- Carries a mowing robot's 14 kg battery and main fuse, and closes their bay against spray in front and behind. Bumps of 3 g make 412 N.
- Datum: battery's middle (x rearward), robot's centre line (y), frame sides' lower edge (z).
- Steel frame sides: inner faces at y ±312, z 0 to 69.
- Cross tube, 30 mm, at x 128, z 19.
- Roof's underside at z 178.5; a bought edge seal bridges the last 6 mm.
- Battery 190 × 400 × 145 mm. M5 strap screws at x ±50, y ±216; M5 fuse screws at x −68 and 28, y −250.
- M20 sockets in the floor at x −118, y ±90; M16 sockets in front at y ±250, z 32.
- Grommets for 27 mm holes behind: y −275, −232 and 232 at z 127; y 275 at z 132.
- 100 a year.

The bay needs a floor and two walls between frame sides that already stand there, so one U-shaped blank of 1.5 mm DC01 does it with two folds. It is laser-cut with all its holes, folded, welded between the sides and coated with them.

The floor is 245 mm long and 623.8 mm wide, which leaves 0.1 mm a side for fitting. The walls rise 169.5 mm and also carry the load. As two beams across 624 mm they see 412 × 624 / 4 = 64 N m, under 5 MPa before the holes are counted, so they need no ribs.

A 1.5 mm sheet holds less than two turns of an M5 thread. The six strap and fuse holes are therefore 6.4 mm, for clinch nuts. The sockets get 20.2 and 16.2 mm holes.

The model, in CadQuery:

```python
"""Battery tray, drawn in its place on the robot: x to the rear, z up; the brief's datum lies at x -270, y 0, z 223."""

import cadquery as cq

SIDES = (-1, 1)
SEAM = 0.1  # gap at a weld
LOOSE = 0.2  # added to a socket's thread for its hole
SKIN, BEND_R = 1.5, 1.5
BODY_Y = 320
ROOF_Z = 403
PORT_D = 27
BODY_GAP = 1.5
FRAME_T = 5
FRAME_Y = BODY_Y - SKIN - BODY_GAP - FRAME_T  # inner face of a side
TRAY_X0, TRAY_END, TRAY_Z = -165, -410, 226  # the bay's inner wall, its end wall and its floor
BAY_SEAL_GAP = 6
FLOOR_SOCKET, LAMP_SOCKET = (-388, 90), (250, 255)  # x, y in the floor; y, z in the front wall
MOTOR_PLUG = (20, 22, 28, 50)
LAMP_PLUG = (16, 12, 20, 40)
BULKHEAD_PORT_Z, OUTER_PORT, INNER_PORT = 350, 275, 232
UPPER = BULKHEAD_PORT_Z + 4.7
BATTERY_X = -270
BATTERY_SIZE = (190, 400, 145)
STRAP_X = (-50, 50)
STRAP_SCREW_Y = BATTERY_SIZE[1] / 2 + 16
FUSE_AT, FUSE_PITCH = (-290, -250), 96  # the fuse's middle, and the distance between its screws
CLINCH = {3: (4.2, 6.3, 1.5), 4: (5.4, 7.9, 2), 5: (6.4, 8.7, 2)}  # shank, body, height

# y, z in the inner wall
TWIN_PORTS = [(y, BULKHEAD_PORT_Z) for y in (-OUTER_PORT, -INNER_PORT, INNER_PORT)]
LEAD_PORTS = [(OUTER_PORT, UPPER)]
WHEEL_PORTS = [(FLOOR_SOCKET[0], side * FLOOR_SOCKET[1]) for side in SIDES]
LAMP_PORTS = [(side * LAMP_SOCKET[0], LAMP_SOCKET[1]) for side in SIDES]

WALL_TOP = ROOF_Z - SKIN - BAY_SEAL_GAP

STRAP_SCREWS = [(BATTERY_X + x, s * STRAP_SCREW_Y) for x in STRAP_X for s in SIDES]
FUSE_SCREWS = [(FUSE_AT[0] + s * FUSE_PITCH / 2, FUSE_AT[1]) for s in SIDES]


def block(inset, r):
    """The bay's block, inset from the outer faces of its floor and walls, with its lower edges rounded."""
    return (
        cq.Workplane("XY", origin=((TRAY_X0 + TRAY_END) / 2, 0, TRAY_Z + inset))
        .box(
            TRAY_X0 - TRAY_END - 2 * inset,
            2 * (FRAME_Y - SEAM),
            WALL_TOP - TRAY_Z - inset,
            centered=(True, True, False),
        )
        .faces("<Z")
        .edges("|Y")
        .fillet(r)
    )


def floor_holes(d, places):
    return cq.Workplane("XY", origin=(0, 0, TRAY_Z)).pushPoints(places).circle(d / 2).extrude(2 * SKIN, both=True)


def wall_holes(x, d, places):
    return cq.Workplane("YZ", origin=(x, 0, 0)).pushPoints(places).circle(d / 2).extrude(2 * SKIN, both=True)


# A bay's floor and its two walls
result = (
    block(0, BEND_R + SKIN)
    .cut(block(SKIN, BEND_R))
    .cut(floor_holes(MOTOR_PLUG[0] + LOOSE, WHEEL_PORTS))
    .cut(floor_holes(CLINCH[5][0], STRAP_SCREWS + FUSE_SCREWS))
    .cut(wall_holes(TRAY_X0, PORT_D, TWIN_PORTS + LEAD_PORTS))
    .cut(wall_holes(TRAY_END, LAMP_PLUG[0] + LOOSE, LAMP_PORTS))
)
```
